A boat's propeller shaft is driven by magnets through a closed plastic cup, and this rotor carries the outer magnet ring round the cup, in sea water, at up to 1,000 rpm. From the cup's closed end, which is 56 mm in diameter, the ring (70 outside, 58 inside, with its own back iron) lies from 10 to 38 mm forward, a fixed flange begins at 42 forward, and the surrounding housing is 84 wide, narrowing from 10 aft. The shaft, 9.97 in diameter, ends 5 aft, has a 3 mm cross hole at 15 aft and runs in a bush whose face is at 23 aft; the motor gives 1.8 N m, the magnets slip at about 12, and 100 rotors are needed a year.

The ring brings its own back iron, so the rotor needn't be magnetic and can be chosen for sea water alone: 316 stainless, turned in one piece.

The rim is 76 mm outside, which leaves 4 mm to the housing. Its 70.05 mm bore takes the ring with a film of glue, and a shoulder sets its depth. Even at 12 N m the glue carries only 343 N over 6,000 mm², or 0.06 MPa.

A 4 mm web closes the bell, 3 mm behind the cup. The hub, 21 mm across, has a 10 mm bore and ends 0.3 short of the bush. A 3 mm pin through hub and shaft carries the torque; at 12 N m each of its two shear faces sees 1.2 kN. The rim ends level with the magnets, 4 mm from the fixed flange.

The model, in build123d:

```python
"""Magnet bell: z runs forward along the shaft, and the cup's closed end is at z = -50."""

from build123d import *

MAGNET_Z = -40
MAGNET_L = 28
BELL_PIN_Z = -65
BELL_OUTSIDE = [(20, -72.7), (21, -72.2), (21, -57), (74, -57), (76, -56), (76, MAGNET_Z + MAGNET_L)]
BELL_INSIDE = [(10, -72.7), (10, -53), (62, -53), (62, MAGNET_Z), (70.05, MAGNET_Z), (70.05, -12.5), (71, MAGNET_Z + MAGNET_L)]


def radial(diameter, z, count, start=0):
    """Places on a cylinder, their z pointing outward."""
    return [Rot(0, 0, start + 360 * k / count) * Pos(diameter / 2, 0, z) * Rot(0, 90, 0) for k in range(count)]


def half_section(outside, inside=None):
    """The sketch of a turned piece from its outlines."""
    inside = inside or [(0, outside[0][1]), (0, outside[-1][1])]
    while len(inside) > 2 and inside[0][0] == inside[1][0] == 0:
        outside, inside = [inside[0], *outside], inside[1:]
    while len(inside) > 2 and inside[-1][0] == inside[-2][0] == 0:
        outside, inside = [*outside, inside[-1]], inside[:-1]
    with BuildSketch(Plane.XZ) as sketch:
        Polygon(*[(d / 2, z) for d, z in outside + inside[::-1]], align=None)
    return sketch.sketch


with BuildPart() as bell:
    revolve(half_section(BELL_OUTSIDE, BELL_INSIDE), axis=Axis.Z)
    with Locations(*radial(0, BELL_PIN_Z, 1)):
        Hole(1.5)

result = bell.part
```
